A round rod has to hang under a flat aluminium deck on a drone, pointing slightly down. This piece fills the space between them.

- Datum: the deck's underside, z = 0, above the piece's middle; x runs along the deck.
- Rod: 25 mm across. Its axis passes 28.5 mm below the datum and drops by 1.9 degrees toward +x.
- Two U-bolts of 4 mm wire pull the rod up, at x = -25 and 25. Their legs pass at y = -14.5 and 14.5.
- The deck is 3 mm thick and has two holes of 4.2 mm at x = -14 and 14, for location. A third hole, 18 mm across, is at x = 0.
- Load: the U-bolts' clamping, and about 6.5 N m from the rod in a hard landing.
- 2,000 a year, outdoors.

The U-bolts do the holding; the piece has to set height and angle and not be crushed. I mould it in glass-filled nylon, which lets the tilted seat cost nothing extra.

It is 64 mm long, so it reaches past both U-bolts and supports the rod where each one pulls. At 21 mm wide it fits between their legs. The seat has a 12.5 mm radius, cut along the tilted axis, and the material above it is 16 mm high in the middle.

A solid block would sink and warp, so three pockets open toward the deck. They leave outer walls of 2.5 mm, two cross ribs of 4 mm and about 2.5 mm over the rod. Each rib carries a peg, 2.5 mm high, which drops into the deck's hole: 4 mm across at x = -14, and 3 mm at x = 14. The pegs keep the piece in line while the nuts are tightened, and end below the deck's top.

The pegs differ so that the piece fits only one way round. With two alike it would also fit turned end for end, and the rod would then point up by 1.9 degrees, 3.8 degrees from where it should. This needs a smaller hole in the deck too: I ask its designer for 3.2 mm at x = 14 in place of 4.2 mm, which would still let the 4 mm peg in.

The middle pocket lies under the deck's 18 mm hole, and without a drain it would hold about 5 ml of rain. A 3 mm hole through each side wall at x = 9 and z = -14.5 lets the water out at the foot of the pocket, toward the end where its floor is lowest. Both holes are drilled from outside and no deeper than the wall; a drill that ran right across would leave only 0.3 mm over the rod.

The part in CadQuery (millimetres):

```python
"""Boom saddle."""

import math
import cadquery as cq

DRAFT = 1
BOOM_D = 25
BOOM_DROP = 28.5
BOOM_DROOP = 1.9
SADDLE_L = 64
SADDLE_PEG = 14
sin = lambda a: math.sin(math.radians(a))
cos = lambda a: math.cos(math.radians(a))
tan = lambda a: math.tan(math.radians(a))
BOTH = (1, -1)


def oblong(x0, x1, y0, y1, radius, depth):
    """A block with rounded corners, down from z = 0; it narrows by the draft."""
    inset = depth * tan(DRAFT)
    top = cq.Sketch().rect(x1 - x0, y1 - y0).vertices().fillet(radius)
    bottom = cq.Sketch().rect(x1 - x0 - 2 * inset, y1 - y0 - 2 * inset).vertices().fillet(radius - inset)
    return (
        cq.Workplane("XY", origin=((x0 + x1) / 2, (y0 + y1) / 2, 0))
        .placeSketch(top, bottom.moved(cq.Location(cq.Vector(0, 0, -depth))))
        .loft(ruled=True)
    )


BOOM_PLANE = cq.Plane((0, 0, -BOOM_DROP), (0, 1, 0), (cos(BOOM_DROOP), 0, -sin(BOOM_DROOP)))  # from the middle of the saddle's top


def boom(d):
    return cq.Workplane(BOOM_PLANE).workplane(offset=-SADDLE_L).circle(d / 2).extrude(2 * SADDLE_L)


def make_boom_saddle():
    half = SADDLE_L / 2
    saddle = oblong(-half, half, -10.5, 10.5, 3, BOOM_DROP - 8)
    over_boom = boom(BOOM_D + 5)
    for x0, x1 in ((2.5 - half, -SADDLE_PEG - 2), (2 - SADDLE_PEG, SADDLE_PEG - 2), (SADDLE_PEG + 2, half - 2.5)):
        pocket = oblong(x0, x1, -8, 8, 1.5, BOOM_DROP - 10).cut(over_boom)
        saddle = saddle.cut(pocket)
    saddle = saddle.cut(boom(BOOM_D))
    for side, d in zip(BOTH, (3, 4)):  # unlike pegs, so that it fits only one way round
        saddle = saddle.union(cq.Workplane("XY").center(side * SADDLE_PEG, 0).circle(d / 2).extrude(2.5))
    for side in BOTH:  # drains the middle pocket; drilled through the wall only
        drain = cq.Workplane("XZ").workplane(offset=side * 11).center(9, -14.5).circle(3 / 2).extrude(-side * 3.5)
        saddle = saddle.cut(drain)
    return saddle


result = make_boom_saddle()
```
